To add charcoal, the cook lifts out a hot, loaded cooking grate with both gloved hands. Each side of the grate needs a grip.

- Datum: the grate's middle line, parallel to its bars. The last two bars, 2.5 mm thick, lie 165 and 187 mm from it and are 243 and 168 mm long.
- A 3.5 mm wire brace is welded under the bars. On one side of the grate it crosses the last two bars 70 mm to either side of their middles; on the other, where it bends round, 60 and 40 mm.
- Food should not lose more of the grate than necessary.
- Each grip lifts 22 N, half of the food and grate.
- With the lid on, there is 60 mm of height above the bars at 175 mm from the grate's centre.
- The grip may get as hot as the grate. It is washed and finished with it.
- Two per grate, 100,000 a year.

The grip may be hot, so plain wire will do: mild steel, 3.5 mm, bent into a loop, welded to the bars and chromed with the grate.

The loop is 130 mm wide for a gloved hand and leaves 35 mm of height under it. Its top is less than 40 mm above the bars, so the lid closes over it. It stands upright just inside the second-last bar, which leaves the middle of the grate free.

Two feet, 33 mm long, point outwards across the last two bars. Each foot is therefore welded twice, 22 mm apart, and resists tilting. A lift of 22 N at the middle of the loop gives at most 22 × 130/4, or 715 Nmm, which is 170 MPa. Cold, the wire yields at 235, but at 300 °C at only about 150. A hand spreads the lift, though: over 80 mm it gives 22 × (130/4 − 80/8), or 495 Nmm, which is 118 MPa, so the loop also holds when hot.

The loop stands 8 mm inside the inner weld of each foot, so that weld lifts 11 × 30/22, or 15 N. The brace passes within 5 mm of it, which leaves the bar about 75 Nmm, or 49 MPa. The bars are thinner than the loop, so a hard sideways knock would bend a bar first.

CAD program (FreeCAD, mm):

```python
"""Cooking handle. A loop that stands along x, on two feet that point to +y, outwards.

y = 0 is the loop's plane, 157 mm from the grate's middle line; z = 0 is the axis of the feet, 1.7 mm above the bars.
"""

import FreeCAD as App
import Part
from FreeCAD import Vector

RING_WIRE = 3.5
GRIP_W = 130
GRIP_H = 35
GRIP_FOOT = 33
GRIP_R = 5.5

half = [(GRIP_W / 2, 0, GRIP_H), (GRIP_W / 2, 0, 0), (GRIP_W / 2, GRIP_FOOT, 0)]
points = [Vector(-x, y, z) for x, y, z in reversed(half)] + [Vector(*p) for p in half]

edges = []
start = points[0]
for before, corner, after in zip(points, points[1:], points[2:]):
    u = (before - corner).normalize()
    v = (after - corner).normalize()
    arc_start = corner + u * GRIP_R
    arc_end = corner + v * GRIP_R
    centre = corner + (u + v) * GRIP_R
    arc_middle = centre - (u + v).normalize() * GRIP_R
    edges.append(Part.LineSegment(start, arc_start).toShape())
    edges.append(Part.Arc(arc_start, arc_middle, arc_end).toShape())
    start = arc_end
edges.append(Part.LineSegment(start, points[-1]).toShape())
path = Part.Wire(edges)

profile = Part.Wire([Part.makeCircle(RING_WIRE / 2, points[0], Vector(0, -1, 0))])
handle = path.makePipeShell([profile], True, False)

result = handle
Part.show(result)
```
